When a crew hauls a hull-cleaning robot out by its tether, this upright part leads the pull from the tether's clamp down to the two side walls. Take the centre line at foot level as datum: the feet are 2 mm plates against wall faces 156 mm to each side, with slots 2.15 x 6.15 mm; the clamp's back, 35 mm wide, spans heights 94 to 156 mm, centred 9 mm to the left, with four M4 screws 17 x 34 mm apart round a height of 118 mm. The tether leaves at 185 mm and can pull with 300 N from any side; a stay behind, with its feet 76 mm further back and leaning 23 degrees forward, takes the fore-and-aft share, joined by two 2 mm plates 30 mm apart at a height of 148.5 mm. Sea water, 500 a year.

Because the stay takes the fore-and-aft pull, this part carries its load in its own plane, and a flat plate will do; its 2 mm must still keep the legs from buckling out of that plane. It is laser cut from 316, which welds well, and is pickled and passivated after welding. It then stands dives in sea water if it is rinsed with fresh water after each; left salty and wet, it can still corrode in crevices, as behind the clamp.

The shape is an A. Its legs start at the top corners of the head and aim at a point about 19 mm below the tether's mouth, so a side pull becomes mostly push and pull in the legs. For 300 N that is up to about 250 N a leg; a forward pull, which the stay levers into this part, presses each leg with about 500 N. The longer leg, taken as 9 mm wide and 210 mm long, would buckle at about 260 N if its ends were hinged, and at four times that if they were rigid. Both ends are held, and the legs widen to 12 mm at the head, but the margin is still to be tested.

The 35 x 62 mm head backs the whole clamp and has four 4.5 mm holes. Tenons 6 mm high enter the feet, and two slots in the head take the joining plates, so the parts locate each other for welding. Radii of 5 mm ease the corners between head and legs.

The model, in CadQuery:

```python
"""Anchor frame. With the stay it makes a pyramid on four legs, which leads a pull of 300 N from any side into the side walls.
Drawn flat: x runs to the left from the centre line, y up from foot level, and z forward through the plate to the clamp's back."""

import math
import cadquery as cq

WALL = 3
DRAFT = 0.6
SLOPE = math.tan(math.radians(DRAFT))
SIDES = (1, -1)
SIDE_X = 159
DECK_Z = 137
TETHER_AT = (9, 50)
CLAMP_Z = 248
CLAMP_H = 62
CLAMP_W = 35
CLAMP_SCREWS = (17, 34)
CLAMP_SCREW_Z = 241
FRAME_T, TENON, TENON_PLAY, LEG_ROOT, LEG_TIP = 2, 6, 0.15, 12, 9
STAY_HEAD = 15
GUSSET_PITCH = 30
FOOT_W = 15
FOOT_Z = 123
CLAMP_TOP = CLAMP_Z + CLAMP_H / 2


def wall_x(z):
    """A side wall's drafted inner face."""
    return SIDE_X - WALL + 0.3 - (DECK_Z - z) * SLOPE


FOOT_X = wall_x(FOOT_Z - FOOT_W)


def trestle(high, head):
    """An A from side wall to side wall, with a tenon on each foot and two mortises in its head."""
    x = TETHER_AT[0]
    body = cq.Workplane("XY").center(x, high - head / 2).rect(CLAMP_W, head).extrude(FRAME_T)
    for s in SIDES:
        root, end = x + s * CLAMP_W / 2, s * (FOOT_X - FRAME_T)
        long = math.hypot(end - root, high)
        tip = LEG_TIP / 2 * long / abs(end - root) - 2
        leg = (
            cq.Workplane("XY")
            .polyline([(root, high), (root - s * LEG_ROOT * long / high, high), (end - 3 * s, -tip), (end, -tip), (end, tip)])
            .close()
            .extrude(FRAME_T)
        )
        tenon = cq.Workplane("XY").center(end, 0).rect(2 * FRAME_T - 0.4, TENON).extrude(FRAME_T)
        body = body.union(leg).union(tenon)
    return (
        body.edges("|Z")
        .filter(lambda e: e.Center().y > high - 2 * LEG_ROOT)
        .fillet(5)
        .faces(">Z")
        .workplane(origin=(x, high - STAY_HEAD / 2, 0))
        .rarray(GUSSET_PITCH, 1, 2, 1)
        .rect(FRAME_T + TENON_PLAY, TENON + TENON_PLAY)
        .cutThruAll()
    )


frame = (
    trestle(CLAMP_TOP - FOOT_Z, CLAMP_H)
    .faces(">Z")
    .workplane(origin=(TETHER_AT[0], CLAMP_SCREW_Z - FOOT_Z, 0))
    .rarray(*CLAMP_SCREWS, 2, 2)
    .hole(4.5)
)

result = frame
```
